A prosthetic hand ends in a plastic neck made of two half shells, with a steel stud through it. One part on the stud has to clamp the neck and hold the halves together. Distances run along the stud from its free end.

- Stud: M12 x 1.5, threaded from the end to 28 mm.
- The wrist unit jams against this part at 12.5 mm.
- The neck's end face is at 25 mm. From there its outside grows from 26 to 27 mm across at 27 mm. The hand's shoulder begins at 27.15 mm.
- A disc spring under the stud's head keeps about 1.2 kN on the neck.
- It is tightened from the wrist side with a hand tool, before the wrist unit goes on.
- Worn daily, with sweat and drips.
- 50 a year.

Everything here is round about the thread, so the part is turned, from aluminium 6061-T6. The 12.5 mm between wrist unit and neck is threaded all the way. The clamping force of 1.2 kN then gives only some 3 MPa of shear in the threads, and aluminium is enough. Left bare on the steel stud, though, it corrodes in sweat, and the thread can seize. So the part is anodised all over, 0.01 mm thick, and its thread is greased when it is fitted. Half of the coat grows outward, which takes 0.02 mm off the thread's pitch diameter. A 6H thread on a 6g stud has at least 0.03 mm of play there, so the collar still runs on by hand.

The lower 10 mm is a plain sleeve of 17 mm. Above it a cap of 29.4 mm reaches over the neck. Its floor is 2.5 mm thick and presses on the end face. Its rim is 2 mm high and bored as a cone, 26 mm at the floor and 27 mm at the mouth, to match the neck. As the collar is screwed up, the cone draws the two halves together. The rim keeps 1.2 mm of wall at its mouth.

Two 2.5 mm holes on a 22 mm circle go through the cap's floor beside the sleeve. A pin spanner reaches them from the wrist side.

CAD program (FreeCAD, mm):

```python
"""Collar. z = 0 is the face that the wrist unit jams against, 12.5 mm from the stud's free end; z runs toward the hand."""

import FreeCAD as App
import Part
from FreeCAD import Vector

STUD_D = 12  # M12 x 1.5 all through, anodised 0.01 mm thick like the rest, and greased when fitted
COLLAR_D, COLLAR_H, COLLAR_EDGE = 17, 10, 0.5
CAP_D, CAP_T, CAP_EDGE, RIM_H = 29.4, 2.5, 1.5, 2
RIM_CONE = (26, 27)  # the cap's rim goes round the neck, and its cone draws both shells together
SPANNER_D, SPANNER_CIRCLE = 2.5, 22  # two holes under the cap, for a pin spanner


def half(size):
    return (-size / 2, size / 2)


def lowest_edge(shape):
    return min(shape.Edges, key=lambda e: e.CenterOfMass.z)


cap = Part.makeCylinder(CAP_D / 2, CAP_T + RIM_H, Vector(0, 0, COLLAR_H))
cap = cap.makeFillet(CAP_EDGE, [lowest_edge(cap)])
collar = Part.makeCylinder(COLLAR_D / 2, COLLAR_H)
collar = collar.makeChamfer(COLLAR_EDGE, [lowest_edge(collar)])
part = cap.fuse(collar).removeSplitter()

part = part.cut(Part.makeCone(RIM_CONE[0] / 2, RIM_CONE[1] / 2, RIM_H, Vector(0, 0, COLLAR_H + CAP_T)))
part = part.cut(Part.makeCylinder(STUD_D / 2, COLLAR_H + CAP_T))
for y in half(SPANNER_CIRCLE):
    part = part.cut(Part.makeCylinder(SPANNER_D / 2, CAP_T, Vector(0, y, COLLAR_H)))

result = part.removeSplitter()
Part.show(result)
```
